Design the plate joining a linear axis's guides, drive and load; x from its near end, y from the centre.

Below are six guide blocks, tops level, at x 155, 272, 389 and y ±72. Each is 48 wide, its steel body 58 long, with four M6 threads, 8 deep, on 35 x 35. The +y row must locate the plate sideways. A rack lies at y 15 to 44, 11 below the block tops.

A 70 mm pinion reaches down at x 79, y −14; its adapter takes four M8 on 138 x 70 (long side on x). A mesh adjuster takes M5 at x 64 and 94, y 70. Tooling takes M10 at x 184 and 418, y −70, 0, 70. Front-edge brackets take M5 at x 207, 222, 360, 390.

Both ends strike stops 1,140 apart after 705 of travel; these span y −48 to 12, 13 above the blocks. Loads: 150 kg; 14 kN on an end.

Stops 1,140 mm apart and 705 mm of travel fix the length at 435. Steel S235 gives durable threads for tooling that is changed; the blank is laser-cut, then milled, tapped and ground.

The plate is 16 mm thick over the blocks. Between them a land hangs 4 mm lower and does two jobs. Its back edge, at y 48, lies against the +y blocks, while the front edge leaves 0.5 mm to the others, so the rows can't fight. It also raises the contact with the stops from 13 to 17 mm. It still clears the rack by 7 mm.

The 80 x 90 window passes the pinion with 5 mm at each end. M6 x 16 screws sit in 6.5 mm counterbores, which sinks their heads and leaves 6.5 mm of thread in the blocks.

The M10 holes at y ±70 and one M8 hole end over guide blocks. Screws there may enter by 16 mm at most.

The model, in CadQuery:

```python
"""Carriage plate. Origin: middle of the top edge at its near end."""

import cadquery as cq
from math import cos, pi, radians


def row(first, pitch, count):
    """Evenly spaced places along a line."""
    return [first + k * pitch for k in range(count)]


TAP_DRILL = {5: 4.2, 6: 5.0, 8: 6.8, 10: 8.5}
EDGE = 0.5
RAIL_Y = 72
BLOCK_W = 48
BLOCK_HOLES = 35
MODULE = 3
HELIX = 19.528
TOOTH_PITCH = round(pi * MODULE / cos(radians(HELIX)), 3)
RACK_W = 29
RACK_BACK_Y = 44
PINION_TEETH = 20  # the pinion that the drive face is laid out for
PINION_Y = round(RACK_BACK_Y - RACK_W + MODULE - PINION_TEETH * TOOTH_PITCH / (2 * pi))
PLATE_L, PLATE_W, PLATE_T = 435, 200, 16
LAND_H, LAND_BACK_Y = 4, RAIL_Y - BLOCK_W / 2
LAND_ROOM = 0.5  # to the second rail's blocks
LAND_FRONT_Y = LAND_ROOM - LAND_BACK_Y
WINDOW_L, WINDOW_W, WINDOW_R = 80, 90, 4.5
WINDOW_X, WINDOW_Y = 79, -18
BLOCK_PITCH = 117
BLOCK_X = row(155, BLOCK_PITCH, 3)
BLOCK_CBORE_D = 11
BLOCK_HOLE_D = 6.6
BLOCK_CBORE_H = 6.5
BLOCKS = [(x, side * RAIL_Y) for side in (1, -1) for x in BLOCK_X]
BLOCK_PATTERN = [(i * BLOCK_HOLES / 2, j * BLOCK_HOLES / 2) for i, j in ((-1, -1), (-1, 1), (1, 1), (1, -1))]
BLOCK_SCREWS = [(x + i, y + j) for x, y in BLOCKS for i, j in BLOCK_PATTERN]
DRIVE_M, DRIVE_L, DRIVE_W = 8, 138, 70  # holes for the reducer's adapter
DRIVE_HOLES = [(WINDOW_X + i * DRIVE_L / 2, PINION_Y + j * DRIVE_W / 2) for i in (-1, 1) for j in (-1, 1)]
LOAD_M, LOAD_Y = 10, 70  # holes for the payload
LOAD_X = row(184, 2 * BLOCK_PITCH, 2)
LOAD_HOLES = [(x, y) for x in LOAD_X for y in (-LOAD_Y, 0, LOAD_Y)]
SMALL_M = 5  # thread
ADJUSTER_PITCH, ADJUSTER_Y = 30, 70  # holes for a block that sets the mesh
ADJUSTER_HOLES = [(WINDOW_X + i * ADJUSTER_PITCH / 2, ADJUSTER_Y) for i in (-1, 1)]
EDGE_HOLE_X = row(207, 15, 2) + row(360, 30, 2)  # holes for a switch flag and a chain bracket
EDGE_THREAD, EDGE_DRILLED = 10, 13


def block_seat(shoulder, side):
    """The rebate for one rail's blocks, from the land's edge out to that side of the plate, chamfered at both."""
    rim, floor, land = side * PLATE_W / 2, -PLATE_T, -PLATE_T - LAND_H
    return (
        cq.Workplane("YZ")
        .polyline([(shoulder - side * EDGE, land), (rim, land), (rim, floor + EDGE), (rim - side * EDGE, floor),
                   (shoulder, floor), (shoulder, land + EDGE)])
        .close()
        .extrude(PLATE_L)
    )


window = (
    cq.Workplane("XY")
    .moveTo(WINDOW_X, WINDOW_Y)
    .rect(WINDOW_L, WINDOW_W)
    .extrude(-PLATE_T - LAND_H)
    .edges("|Z")
    .fillet(WINDOW_R)
)
plate = (
    cq.Workplane("XY")
    .rect(PLATE_L, PLATE_W, centered=(False, True))
    .extrude(-PLATE_T - LAND_H)
    .cut(window)
    .faces("|Z")
    .edges()
    .chamfer(EDGE)
)
for shoulder, side in ((LAND_BACK_Y, 1), (LAND_FRONT_Y, -1)):
    plate = plate.cut(block_seat(shoulder, side))

top = cq.Workplane("XY")
plate = plate.copyWorkplane(top).pushPoints(BLOCK_SCREWS).cboreHole(BLOCK_HOLE_D, BLOCK_CBORE_D, BLOCK_CBORE_H)
for places, d in ((LOAD_HOLES, LOAD_M), (DRIVE_HOLES, DRIVE_M), (ADJUSTER_HOLES, SMALL_M)):
    plate = plate.copyWorkplane(top).pushPoints(places).hole(d)

plate = (
    plate.copyWorkplane(cq.Workplane("XZ", origin=(0, -PLATE_W / 2, 0)))
    .pushPoints([(x, -PLATE_T / 2) for x in EDGE_HOLE_X])
    .cboreHole(TAP_DRILL[SMALL_M], SMALL_M, EDGE_THREAD, EDGE_DRILLED)
)

result = plate
```
